A robot shows where it is going by a green light strip on each side of its tower. This part is the strip's window and also carries its circuit board.

- Skin: 2 mm aluminium with a slot of 120.4 x 16.4 mm, corner radius 3.2 mm. Nothing may show on the outside but the window.
- Board: 136 x 22 x 1.6 mm, with two 3.2 mm holes 124 mm apart. Its LEDs need 3 mm of free height along the middle. It must come off for replacement, with M3 x 8 screws.
- The light should look even, not like a row of dots.
- Carts and elbows knock against it; it is wiped daily.
- 80 a year.

One block can be window, diffuser and board carrier. At 80 a year I mill it from diffusing polycarbonate plate, which stands knocks better than acrylic and holds a thread.

The window is 120 x 16 mm with 3 mm corners and 2.5 mm high, so it fills the slot and stands 0.5 mm proud of the skin. Behind it the body widens to 138 x 25 mm. That gives a hidden rim, about 9 mm wide at the ends and 4 mm along the sides, to bond against the inside of the skin.

The body is 11 mm deep. A pocket of 114 x 16 x 4 mm takes the LEDs and leaves 9.5 mm of diffusing material in front of them, which spreads the dots.

The board lies on the body's back. Two M3 threads, 124 mm apart and 9 mm deep, take its screws with 6.4 mm of grip and stop 2 mm short of the rim's face.

The part in FreeCAD (millimetres):

```python
"""Side lens."""

import FreeCAD as App
import Part
from FreeCAD import Vector

RIGHT, LEFT = -1, 1
SIDES = (RIGHT, LEFT)
SHELL_T = 2
SIDE_LIGHT = (120, 16)
LENS_DEPTH = 11
LENS_ROOM = 4
LENS_THREAD = 9
LAMP_BOARD = (136, 22)
LAMP_HOLES = 124


def prism(length, width, radius, start, end):
    box = Part.makeBox(length, width, end - start, Vector(-length / 2, -width / 2, start))
    uprights = [e for e in box.Edges if e.BoundBox.ZLength > (end - start) / 2]
    return box.makeFillet(radius, uprights)


def holes(d, places, start, end):
    return [Part.makeCylinder(d / 2, end - start, Vector(u, v, start)) for u, v in places]


LAMP_SCREWS = [(s * LAMP_HOLES / 2, 0) for s in SIDES]


def make_side_lens():
    lens = prism(LAMP_BOARD[0] + 2, LAMP_BOARD[1] + 3, 5, -LENS_DEPTH, 0)
    lens = lens.fuse(prism(*SIDE_LIGHT, 3, 0, SHELL_T + 0.5)).removeSplitter()
    lens = lens.cut(prism(SIDE_LIGHT[0] - 6, SIDE_LIGHT[1], 4.5, -LENS_DEPTH, LENS_ROOM - LENS_DEPTH))
    for hole in holes(3, LAMP_SCREWS, -LENS_DEPTH, LENS_THREAD - LENS_DEPTH):
        lens = lens.cut(hole)
    return lens


result = make_side_lens()
Part.show(result)
```
